This part carries a servo motor by its flange and holds the shaft's front bearing. 3,000 a year; IP65, about 100 C inside.

- Datum: shaft axis, z = 0 on the housing's front face, +z toward the machine.
- Machine: face at z = 17, 180 square; pilot 114.3 h7, at most 5 high; four M12 bolts on a 200 circle, on the diagonals.
- Housing: bore 166, sealed by an O-ring of 2 mm cord; M8 threads at (-47.5, -78.5) and its quarter turns; 5 mm dowel at (-47.5, 78.5), standing out 4. Its outline is a cross, 178 across, with arms 115 wide along x and y.
- Bearing 80 x 18, z = -14 to 4, in a steel ring 84.09 across and 17.5 long. A retainer with six M4 screws on a 92 circle clamps it from behind.
- Shaft seal 62 x 7, z = 10 to 17. A 50 mm shim and a circlip, 53 across when spread, go onto the shaft from the front and lie at z = 4 to 6.75.
- Winding: radius 53 to 74, up to z = -6.
- Loads: 2,060 N radial, 950 N axial, 70 N m.

The part needs a stiff web between a deep bearing boss and a square flange, with hollows on both sides. A gravity die casting in A356 gives that shape, and turning gives the fits.

The boss is 102 across, so it reaches back inside the winding's 106 mm opening and the motor stays short. Eight ribs, 4 mm at the crest, tie it to the spigot. They end at z = -2, 4 mm short of the winding.

The boss ends at z = -13.8, so the bearing stands 0.2 proud and the retainer always clamps it. Ahead of the bearing the throat is 56 across, which passes shim and circlip before the seal goes in.

The M8 heads sink 8.5 mm into the 17 mm flange, so the mounting face stays clear. Four shallow recesses in the flange's back, half under the housing, take a lever to part the joint. The dowel's hole is 5.3 wide, since the spigot does the centring.

CAD program (FreeCAD, mm):

```python
"""Front shield."""

import math
import FreeCAD as App
import Part
from FreeCAD import Vector

FLANGE_T = 17
LEAD_IN = 0.6
SLIP = 0.1  # play of a spigot, off its diameter
SHIELD_STOCK = 1
DRAFT, SHIELD_DRAFT = 1.5, 2  # outside; the flange's edges lean by the second
CORE_DRAFT = 3  # in the pockets
CAST_R, WEB_R = 2, 3
RIB_T = 4  # at the crest
SPIGOT_L, SPIGOT_WALL = 8, 5
GLAND_DEPTH = 1.6
GLAND_W = 2.7
GLAND_AT = 3.8
TAP_DRILL = {3: 2.5, 4: 3.3, 8: 6.8}
CLEAR = {3: 3.4, 4: 4.5, 8: 9}
FLANGE_W, FLANGE_DIAGONAL, FLANGE_BLEND = 180, 231, 13
BOLT_CIRCLE, BOLT_HOLE = 200, 13.5
PRY_AT, PRY_D, PRY_DEPTH = (57.5, 80), 8, 2  # recesses in the flange's back, half under the housing, take a lever
PILOT_D, PILOT_H, PILOT_BORE = 114.3, 3.5, 104
FRONT_BORE = 166
SHIELD_SCREW = (-47.5, -78.5)
HEAD_BORE = 14.5
HEAD_DEPTH = 8.5
DOWEL_AT = (-47.5, 78.5)
DOWEL_L = 12
DOWEL_IN = 8
DOWEL_HOLE = 5.3
FRONT_BEARING = (40, 80, 18, 12, 9)  # 6208, locating
FRONT_SEAT = 4
STEEL_WALL = 2
RETAINER_CIRCLE = 92
RETAINER_COUNT = 6
RING_PROUD = 0.2
SEAL_D = 62
SEAL_SEAT = 10
FRONT_BOSS_D, FRONT_BOSS_END, FRONT_WEB = 102, FRONT_SEAT - FRONT_BEARING[2] + RING_PROUD, 5.5
RELIEF_D, RELIEF_TO, THROAT_D = 70, 7.5, 56
HUB_D, HUB_H, POCKET_FLOOR, FRONT_RIB_TOP, FRONT_RIB_END = 76, 1, 11, 16, -2
FEED_PAD = 2
SMALL_TAP, SMALL_DRILL = 8.5, 11  # blind M4 holes
ORIGIN, AXIS = Vector(0, 0, 0), Vector(0, 0, 1)


def polar(radius, degrees):
    return radius * math.cos(math.radians(degrees)), radius * math.sin(math.radians(degrees))


def lean(height, degrees=DRAFT):
    return abs(height) * math.tan(math.radians(degrees))


def pinwheel(x, y):
    return [(x, y), (-y, x), (-x, -y), (y, -x)]


SHIELD_SCREWS = pinwheel(*SHIELD_SCREW)
MOUNTING_HOLES = pinwheel(*polar(BOLT_CIRCLE / 2, 45))
RETAINER_SCREWS = [polar(RETAINER_CIRCLE / 2, 360 * k / RETAINER_COUNT) for k in range(RETAINER_COUNT)]
PRY_RECESSES = [(side * x, side * y) for side in (-1, 1) for x, y in (PRY_AT, PRY_AT[::-1])]


def outline(corners):
    """A face on XZ through corners (u, v) or (u, v, radius); it can be half the section of a round piece."""
    points, ends, edges = [Vector(corner[0], 0, corner[1]) for corner in corners], [], []
    for k, corner in enumerate(corners):
        here = points[k]
        if len(corner) > 2:
            back = (points[k - 1] - here).normalize()
            on = (points[(k + 1) % len(points)] - here).normalize()
            half, radius = back.getAngle(on) / 2, corner[2]
            tangent = radius / math.tan(half)
            middle = here + (back + on).normalize() * (radius / math.sin(half) - radius)
            ends.append((here + back * tangent, middle, here + on * tangent))
        else:
            ends.append((here,))
    for k, end in enumerate(ends):
        edges.append(Part.LineSegment(ends[k - 1][-1], end[0]).toShape())
        if len(end) > 1:
            edges.append(Part.Arc(*end).toShape())
    return Part.Face(Part.Wire(edges))


def turned(corners):
    return outline(corners).revolve(ORIGIN, AXIS, 360)


def spigot_line(bore, length, way):
    """A spigot for that bore with its O-ring groove, from the joint face to its tip, as (radius, z)."""
    r, floor = (bore - SLIP) / 2, bore / 2 - GLAND_DEPTH
    near, far = GLAND_AT - GLAND_W / 2, GLAND_AT + GLAND_W / 2
    return [(u, way * v) for u, v in ((r, 0), (r, near), (floor, near), (floor, far), (r, far), (r, length - LEAD_IN), (r - LEAD_IN, length))]


def tapped(size, thread, drilled):
    """Half the section of a blind tapped hole that goes down from z = 0."""
    core = TAP_DRILL[size] / 2
    return [(0, 0), (size / 2, 0), (size / 2, -thread), (core, -thread), (core, -drilled), (0, -drilled - lean(core, 20))]


def looking_down(points, z):
    """Places on a face that looks toward -z."""
    return [App.Placement(Vector(x, y, z), App.Rotation(Vector(1, 0, 0), 180)) for x, y in points]


def flange_outline(z):
    inset = lean(z + SHIELD_STOCK, SHIELD_DRAFT)
    half, radius, blend = FLANGE_W / 2 - inset, FLANGE_DIAGONAL / 2 - inset, FLANGE_BLEND - inset
    # centre of the blend between a flat and the round corner
    x = half - blend
    angle = math.degrees(math.acos(x / (radius - blend)))
    y = polar(radius - blend, angle)[1]
    dx, dy = polar(blend, angle / 2)
    quarter = [
        (half, -y), (half, y), (x + dx, y + dy), polar(radius, angle),
        polar(radius, 45), polar(radius, 90 - angle), (y + dy, x + dx), (y, half),
    ]
    edges = []
    for places in zip(*[pinwheel(*point) for point in quarter]):
        p = [Vector(u, v, z) for u, v in places]
        edges += [
            Part.LineSegment(p[0], p[1]).toShape(),
            Part.Arc(p[1], p[2], p[3]).toShape(),
            Part.Arc(p[3], p[4], p[5]).toShape(),
            Part.Arc(p[5], p[6], p[7]).toShape(),
        ]
    return Part.Wire(edges)


def rib(inner, outer, top, root):
    """A drafted rib along +x, from its root to its rounded top."""
    half = RIB_T / 2
    wide = half + lean(top - root, CORE_DRAFT)
    bar = outline([(-wide, root), (wide, root), (half, top, 1.5), (-half, top, 1.5)]).extrude(Vector(0, inner - outer, 0))
    bar.translate(Vector(0, -inner, 0))
    return bar.rotated(ORIGIN, AXIS, 90)


def front_shield_casting():
    stock = SHIELD_STOCK
    face, pilot, hub = FLANGE_T + stock, FLANGE_T + PILOT_H + stock, FLANGE_T + HUB_H + stock
    spigot, wall, tip = FRONT_BORE / 2 + stock, FRONT_BORE / 2 - SPIGOT_WALL, -SPIGOT_L - stock
    boss, end, ceiling, low = FRONT_BOSS_D / 2, FRONT_BOSS_END - stock, FLANGE_T - FRONT_WEB, POCKET_FLOOR - FRONT_WEB
    seat, floor = FRONT_BEARING[1] / 2 + STEEL_WALL - stock, FRONT_SEAT - stock - FEED_PAD
    root, step = spigot + lean(SPIGOT_L, SHIELD_DRAFT), 0.4  # step: the draft of a short wall
    flange = Part.makeLoft([flange_outline(-stock), flange_outline(face)], True, True)
    flange = flange.cut(Part.makeCylinder(root, 4 * FLANGE_T, Vector(0, 0, -2 * FLANGE_T)))
    body = turned([
        (root, face), (root, -stock), (spigot, tip), (wall, tip),  # spigot
        (wall - lean(ceiling - tip, CORE_DRAFT), ceiling, WEB_R), (PILOT_D / 2 + 4, ceiling, WEB_R), (PILOT_BORE / 2 + 4, low, WEB_R),  # room for the end turns
        (boss + lean(low - end, SHIELD_DRAFT), low, WEB_R), (boss, end), (seat, end),  # bearing boss
        (seat - lean(floor - end, SHIELD_DRAFT), floor, 1), (0, floor), (0, hub),  # the hub is cast shut, and fed from its middle
        (HUB_D / 2, hub), (HUB_D / 2 + step, POCKET_FLOOR, CAST_R), (PILOT_BORE / 2 - step, POCKET_FLOOR, CAST_R), (PILOT_BORE / 2, pilot),  # recess
        (PILOT_D / 2 + stock, pilot), (PILOT_D / 2 + stock + step, face, 1),
    ])
    casting = flange.fuse(body).removeSplitter()
    ribs = []
    for k in range(8):
        ribs.append(rib(boss - 1, PILOT_D / 2, FRONT_RIB_END, low + 1).rotated(ORIGIN, AXIS, 45 * k))
        ribs.append(rib(PILOT_D / 2 - 3, wall + 1, FRONT_RIB_END, ceiling + 1).rotated(ORIGIN, AXIS, 45 * k))
    for k in range(4):
        ribs.append(rib(HUB_D / 2 - 1, PILOT_BORE / 2 + 1, FRONT_RIB_TOP, POCKET_FLOOR - 1).rotated(ORIGIN, AXIS, 45 + 90 * k))
    return casting.multiFuse(ribs).removeSplitter()


def front_shield_bore():
    """From the rear: seat of the steel liner, the bearing's shoulder, room for the shaft circlip, throat, as (radius, z)."""
    seat = FRONT_BEARING[1] / 2 + STEEL_WALL
    return [(seat + LEAD_IN, FRONT_BOSS_END), (seat, FRONT_BOSS_END + LEAD_IN), (seat, FRONT_SEAT), (RELIEF_D / 2, FRONT_SEAT), (RELIEF_D / 2, RELIEF_TO), (THROAT_D / 2, RELIEF_TO)]


def seal_bore():
    return [(SEAL_D / 2 + LEAD_IN / 2, FLANGE_T + HUB_H), (SEAL_D / 2, FLANGE_T + HUB_H - 1), (SEAL_D / 2, SEAL_SEAT), (THROAT_D / 2, SEAL_SEAT)]


def pilot_line():
    r, top = PILOT_D / 2 - 0.01, FLANGE_T + PILOT_H
    return [(r - LEAD_IN, top), (r, top - LEAD_IN), (r, FLANGE_T)]


beyond, inside = FLANGE_DIAGONAL, PILOT_BORE / 2 - 2
shield = front_shield_casting().common(turned([  # all that the lathe leaves
    (beyond, 0), *spigot_line(FRONT_BORE, SPIGOT_L, -1), (PILOT_D / 2, -SPIGOT_L), (PILOT_D / 2, FRONT_BOSS_END),
    *front_shield_bore(), *reversed(seal_bore()), (HUB_D / 2 + 2, FLANGE_T + HUB_H), (inside, FLANGE_T + PILOT_H), *pilot_line(), (beyond, FLANGE_T),
]))

tapped_hole = turned(tapped(4, SMALL_TAP, SMALL_DRILL))
holes = [tapped_hole.transformed(place.toMatrix()) for place in looking_down(RETAINER_SCREWS, FRONT_BOSS_END)]
for x, y in PRY_RECESSES:
    holes.append(Part.makeCylinder(PRY_D / 2, PRY_DEPTH, Vector(x, y, 0)))
for x, y in MOUNTING_HOLES:
    holes.append(Part.makeCylinder(BOLT_HOLE / 2, FLANGE_T + 2, Vector(x, y, -1)))
for x, y in SHIELD_SCREWS:
    holes.append(Part.makeCylinder(CLEAR[8] / 2, FLANGE_T + 2, Vector(x, y, -1)))
    holes.append(Part.makeCylinder(HEAD_BORE / 2, HEAD_DEPTH, Vector(x, y, FLANGE_T - HEAD_DEPTH)))
holes.append(Part.makeCylinder(DOWEL_HOLE / 2, DOWEL_L - DOWEL_IN + 1, Vector(*DOWEL_AT, 0)))
for hole in holes:
    shield = shield.cut(hole)

result = shield.removeSplitter()
Part.show(result)
```
